Three solenoid cartridges share one supply of wash water and send it to three separate hoses; design the body that joins them. Each cartridge screws in by M12×1, with a thread 8 mm long, and seals on a flat face. Its coil is 24 mm across, and a spring holds its 6 mm plunger, which ends in a 118° cone, on a drilled hole at the bottom of a cavity 11 mm wide and 15 mm deep to where the drill's point begins. The coil pulls with 6 N. Hoses join by M10×1 fittings with 16 mm hexagons and flat seals; the supply must be able to pass on to a second body. The body stands on a 2 mm tray and is held from below by two M4 screws, 30 mm apart. Pressure reaches 3 bar, with 1.4 l/min through each of two open valves. The liquid is water with detergent. There are two in a machine, 300 a year.

Every passage can be a straight hole from an outer face, so the block is a sawn bar, 100 × 36 × 34 mm, milled at its ends, back and top, where the seals lie, then drilled and tapped. PP suits water and detergent and cuts easily.

A 9 mm gallery is drilled from both ends and meets in the middle; each end is an M10×1 port, for supply and onward hose. The valves enter from the back at 30 mm pitch, which leaves 6 mm between coils. Their axis is 14 mm up, so the coils clear the tray by 2 mm. The outlets leave at the top, through 4.5 mm passages that enter each cavity between its seat and the cartridge's nose.

The seats are 3 mm. At 3 bar the supply lifts the plunger with 7.1 × 0.3 = 2.1 N, which leaves room for a spring that is stronger than this and weaker than the coil's 6 N; 1.4 l/min passes at 3.3 m/s. The M4 threads, 10 mm deep, lie midway between the cavities, with 7 mm of wall on each side.

The part in CadQuery (millimetres):

```python
"""Valve block."""

import math
import cadquery as cq

UP = (0, 0, 1)
DOWN = (0, 0, -1)
RIGHT = (1, 0, 0)
BACK = (0, 1, 0)
SIDES = (-1, 1)


def seat(point, normal):
    """A place on a face, its z pointing out of that face."""
    return cq.Plane(origin=point, xDir=BACK if abs(normal[0]) == 1 else RIGHT, normal=normal)


PORT = 10
PORT_PITCH = 1
PORT_DEPTH = 9.5
PORT_DRILLED = 11.5
PORT_CHAMFER = 0.3
DRILL_POINT = 118
BLOCK, VALVE_PITCH, GALLERY_Y, GALLERY_Z, BLOCK_PORT_Y = (100, 36, 34), 30, 9, 14, 24
VALVE_THREAD = 12
CAVITY = 15
PASSAGE = 4.5
BRANCH_SEATS = (3, 3, 3)  # two valves are open at a time: 1.4 l/min through each, which loses about 0.1 bar here
BLOCK_HOLES, BLOCK_THREAD = [(s * VALVE_PITCH / 2, 24) for s in SIDES], 10
BLOCK_VALVES = [seat((k * VALVE_PITCH, BLOCK[1], GALLERY_Z), BACK) for k in (-1, 0, 1)]
BLOCK_PORTS = [seat((k * VALVE_PITCH, BLOCK_PORT_Y, BLOCK[2]), UP) for k in (-1, 0, 1)]
BLOCK_ENDS = [seat((s * BLOCK[0] / 2, GALLERY_Y, GALLERY_Z), (s, 0, 0)) for s in SIDES]


def point_of(d):
    return d / 2 / math.tan(math.radians(DRILL_POINT / 2))


def drilled(place, d, depth, thread=0, thread_depth=0):
    """A blind hole that ends in the drill's point, tapped if a thread is given; a port's mouth is chamfered."""
    lead = [(thread / 2 + PORT_CHAMFER, 0), (thread / 2, -PORT_CHAMFER)] if thread >= PORT else [(thread / 2, 0)]
    mouth = [*lead, (thread / 2, -thread_depth), (d / 2, -thread_depth)] if thread else [(d / 2, 0)]
    hole = (
        cq.Workplane("XZ")
        .polyline([(0, 0), *mouth, (d / 2, -depth), (0, -depth - point_of(d))])
        .close()
        .revolve(360, (0, 0, 0), (0, 1, 0))
    )
    return cq.Workplane(obj=hole.val().moved(place.location))


def valve_block_holes(seats):
    """Place, drill, depth, thread and its depth. Each valve shuts the seat between the gallery and its port."""
    core = PORT - PORT_PITCH
    cavity_ends = [seat((k * VALVE_PITCH, BLOCK[1] - CAVITY, GALLERY_Z), BACK) for k in (-1, 0, 1)]
    return ([(p, core, BLOCK[0] / 2 + 1, PORT, PORT_DEPTH) for p in BLOCK_ENDS]
            + [(p, VALVE_THREAD - 1, CAVITY, VALVE_THREAD, PORT_DEPTH) for p in BLOCK_VALVES]
            + [(p, core, PORT_DRILLED, PORT, PORT_DEPTH) for p in BLOCK_PORTS]
            + [(p, d, BLOCK[1] - GALLERY_Y - CAVITY, 0, 0) for p, d in zip(cavity_ends, seats)]
            + [(p, PASSAGE, BLOCK[2] - GALLERY_Z, 0, 0) for p in BLOCK_PORTS]
            + [(seat((x, y, 0), DOWN), 3.3, BLOCK_THREAD + 2.5, 4, BLOCK_THREAD) for x, y in BLOCK_HOLES])


seats = BRANCH_SEATS

bar = cq.Workplane("XY").box(*BLOCK, centered=(True, False, False))
for hole in valve_block_holes(seats):
    bar = bar.cut(drilled(*hole))

result = bar
```
